Design the lid for the foot of a sealed servo. It also takes heat from the control board. Heights are in mm from the lid's underside, x from its centre towards the motor.

The 66×30 case ends at height 5.5. Its rebate is 63.7×27.7, corner radius 2.05, with a seat at 7.5. Its mouth has a 0.85×45° bevel, which makes room for the 0.7 cord O-ring that seals this joint. A Ø3.2 hole in the case at (29.8, 6.5) runs from 7.5 to 10 and may be used for orientation.

The board's underside lies at 5.9, from x −26 to 27.3 and 24 wide, corner radius 4. Two screw heads at (1.5, ±9.4) hang down to 3.9. The power stage, centred on x 15, needs an 18×18×2 silicone pad, corner radius 3.5, squeezed by a fifth.

Four M3 screws at (±29.6, ±11.5) clamp with 1.2 kN each. Their Ø5.5 heads bear at height 2, each with a 3×0.5 O-ring. Volume: 1,500 a year.

Heat and clamping both favour metal, so the lid is milled from 6061-T6 bar in two set-ups and anodised.

The pad sets the most important height. Its pocket floor lies at 4.3 mm, 1.6 mm below the board, which squeezes a 2 mm pad by a fifth. The floor round it stands at 4.8 mm as a thick heat path. Towards the output end it drops to 2.5 mm and clears the screw heads by 1.4 mm.

A 63.6 × 27.6 mm rim enters the case with 0.1 mm of play. It seats at 7.5 mm while the outer shoulder stays 0.1 mm off the case, so the screws load the rim. The greased O-ring slides over a 20 degree lead-in, 0.7 mm long with rounded edges, and is not cut.

An offset 2.4 mm peg stops the lid going on backwards. Corner notches, 2 mm deep, take the screw heads, and a 4.2 mm seat under each holds its seal while the head bears on metal outside it.

The part in build123d (millimetres):

```python
"""Bottom cover."""

from math import radians, tan
from build123d import *

LENGTH, WIDTH, CORNER_R = 66, 30, 1
RIM_L, RIM_W, RIM_R, RIM_H = 63.6, 27.6, 2, 2
SEAM = 0.1  # the rims seat at the screws, and the skirts stay this far apart
LEAD_IN, EDGE_BREAK = 0.3, 0.2
SCREW_X, SCREW_Y, SCREW_HOLE = 29.6, 11.5, 3.2
SCREW_SEAL_SEAT_D = 4.2
SCREW_SEAL_SEAT_H = 0.4
SCREWS = [(i * SCREW_X, j * SCREW_Y) for i in (-1, 1) for j in (-1, 1)]
BOTTOM_H = 5.4
BOTTOM_RIM_TOP = BOTTOM_H + SEAM + RIM_H
SEAL_LEAD, SEAL_LEAD_ANGLE = 0.7, 20  # the ring slides onto the rim over this lead-in, whose edges are rounded (ISO 3601-2)
NOTCH_R, NOTCH_H = 3.1, 2
TRAY_L, TRAY_W, TRAY_R, TRAY_FLOOR = 56, 25, 4.5, 2.5
STEP_X, STEP_FLOOR = 4.5, 4.8  # the floor rises under the power stage
PEG_AT, PEG_D, PEG_H = (29.8, 6.5), 2.4, 2  # lets the cover go on one way only
PAD_X = 15
PAD_L = 18
PAD_W = 18
PAD_R = 3.5
PAD_SEAT = 4.3
ON_FLOOR = (Align.CENTER, Align.CENTER, Align.MIN)


def level(z):
    return Plane.XY.offset(z)


def rim_outline(grown=0):
    with BuildSketch(mode=Mode.PRIVATE) as outline:
        RectangleRounded(RIM_L + 2 * grown, RIM_W + 2 * grown, RIM_R + grown)
    return outline.sketch


def edges_at(part, z):
    return part.edges().filter_by(lambda e: all(abs(e.position_at(t, PositionMode.PARAMETER).Z - z) < 1e-4 for t in (0, 0.5, 1)))


with BuildPart() as cover:
    with BuildSketch():
        RectangleRounded(LENGTH, WIDTH, CORNER_R)
    extrude(amount=BOTTOM_H)
    # The rim, with the case seal's lead-in
    extrude(rim_outline(), amount=BOTTOM_RIM_TOP)
    chamfer(edges_at(cover, BOTTOM_RIM_TOP), SEAL_LEAD * tan(radians(SEAL_LEAD_ANGLE)), SEAL_LEAD, reference=cover.faces().sort_by(Axis.Z)[-1])
    fillet(edges_at(cover, BOTTOM_RIM_TOP) + edges_at(cover, BOTTOM_RIM_TOP - SEAL_LEAD), EDGE_BREAK)
    with Locations((*PEG_AT, BOTTOM_RIM_TOP)):
        Cylinder(PEG_D / 2, PEG_H, align=ON_FLOOR)
    chamfer(edges_at(cover, BOTTOM_RIM_TOP + PEG_H), LEAD_IN)
    # Tray for the board's underside, and the thermal pad's pocket
    for x, length, width, radius, floor in ((0, TRAY_L, TRAY_W, TRAY_R, STEP_FLOOR),
                                            ((STEP_X - TRAY_L / 2) / 2, STEP_X + TRAY_L / 2, TRAY_W, TRAY_R, TRAY_FLOOR),
                                            (PAD_X, PAD_L, PAD_W, PAD_R, PAD_SEAT)):
        with BuildSketch(level(floor)):
            with Locations((x, 0)):
                RectangleRounded(length, width, radius)
        extrude(amount=BOTTOM_RIM_TOP, mode=Mode.SUBTRACT)
    # Corner notches for the screw heads
    with BuildSketch():
        with GridLocations(2 * (SCREW_X + NOTCH_R), 2 * (SCREW_Y + NOTCH_R), 2, 2):
            RectangleRounded(4 * NOTCH_R, 4 * NOTCH_R, NOTCH_R)
    extrude(amount=NOTCH_H, mode=Mode.SUBTRACT)
    with Locations(level(NOTCH_H)), Locations(*SCREWS):
        Cylinder(SCREW_SEAL_SEAT_D / 2, SCREW_SEAL_SEAT_H, align=ON_FLOOR, mode=Mode.SUBTRACT)
        Cylinder(SCREW_HOLE / 2, BOTTOM_RIM_TOP, align=ON_FLOOR, mode=Mode.SUBTRACT)

result = cover.part
```
